On a furnace door, a latch lever turns on this part, which is clamped to a bracket; 300 a year. Lengths run from the lever's seat under the part's head. The lever is 4.5 ±0.05 mm thick there, with an 8 mm bore and a 12 mm recess for the head. Behind it lie two nested wave washers, 1.0 mm together with an 8.4 mm bore, which need 0.15 mm of travel however hard the nut is tightened. Next comes the bracket, 3 mm thick with a 6.1 mm hole, and an M6 lock nut 6 mm high. The door's face is 16 mm behind the bracket's front. Pushing the lever's knob pulls on the head with about 990 N. It must be held from the front while the nut is turned, and it runs warm.

A shoulder takes the nut's clamping force, so tightening can't squeeze the washers. The journal is therefore 4.5 + 1.0 + 0.15 = 5.65 mm long, held to ±0.03. At 7.9 mm across it turns freely in the lever's 8 mm bore, and its step down to M6 seats on the bracket.

I turn it from C45 bar in one chucking, so journal, shoulder and thread run true, and zinc-plate it. Tightened to 4 N·m beyond the lock nut's own drag, the thread holds about 4000/(0.2 × 6) = 3300 N, or 166 MPa on 20.1 mm². That is over three times the pull on the head, so the shoulder stays seated.

The head is 11.5 mm across and 3 high, to sit in the recess, with a 1.5 mm slot for a screwdriver. Overall, 18 mm under the head brings the thread 3.3 mm past the nut and leaves 3.6 mm to the door. Both ends are chamfered 0.7 mm.

The part in FreeCAD (millimetres):

```python
"""Pivot screw. Its lock nut, at 4 N m, draws the shoulder onto the bracket; lever and wave washers turn on the journal, in graphite paste."""

import FreeCAD as App
import Part
from FreeCAD import Vector

PIVOT_D = 8
PIVOT_PLAY = 0.1
PIVOT_HEAD = 11.5
PIVOT_HEAD_H = 3
PIVOT_L = 18
PIVOT_THREAD = 6
PIVOT_EDGE = 0.7
PIVOT_SLOT = (1.5, 1.2)
WAVE_WASHERS, WAVE_WASHER_T, WAVE_TRAVEL = 2, 0.5, 0.15  # nested; the travel is what the shoulder leaves them
LEVER_LAND = 4.5
WASHER_ROOM = WAVE_WASHERS * WAVE_WASHER_T + WAVE_TRAVEL
JOURNAL_L = LEVER_LAND + WASHER_ROOM

head = Part.makeCylinder(PIVOT_HEAD / 2, PIVOT_HEAD_H)
journal = Part.makeCylinder((PIVOT_D - PIVOT_PLAY) / 2, JOURNAL_L, Vector(0, 0, -JOURNAL_L))
thread = Part.makeCylinder(PIVOT_THREAD / 2, PIVOT_L - JOURNAL_L, Vector(0, 0, -PIVOT_L))
screw = head.multiFuse([journal, thread]).removeSplitter().Solids[0]

end_edges = [
    e
    for e in screw.Edges
    if min(abs(e.CenterOfMass.z - PIVOT_HEAD_H), abs(e.CenterOfMass.z + PIVOT_L)) < 1e-4
]
screw = screw.makeChamfer(PIVOT_EDGE, end_edges)

slot = Part.makeBox(
    2 * PIVOT_HEAD,
    PIVOT_SLOT[0],
    2 * PIVOT_SLOT[1],
    Vector(-PIVOT_HEAD, -PIVOT_SLOT[0] / 2, PIVOT_HEAD_H - PIVOT_SLOT[1]),
)
screw = screw.cut(slot)

result = screw
Part.show(result)
```
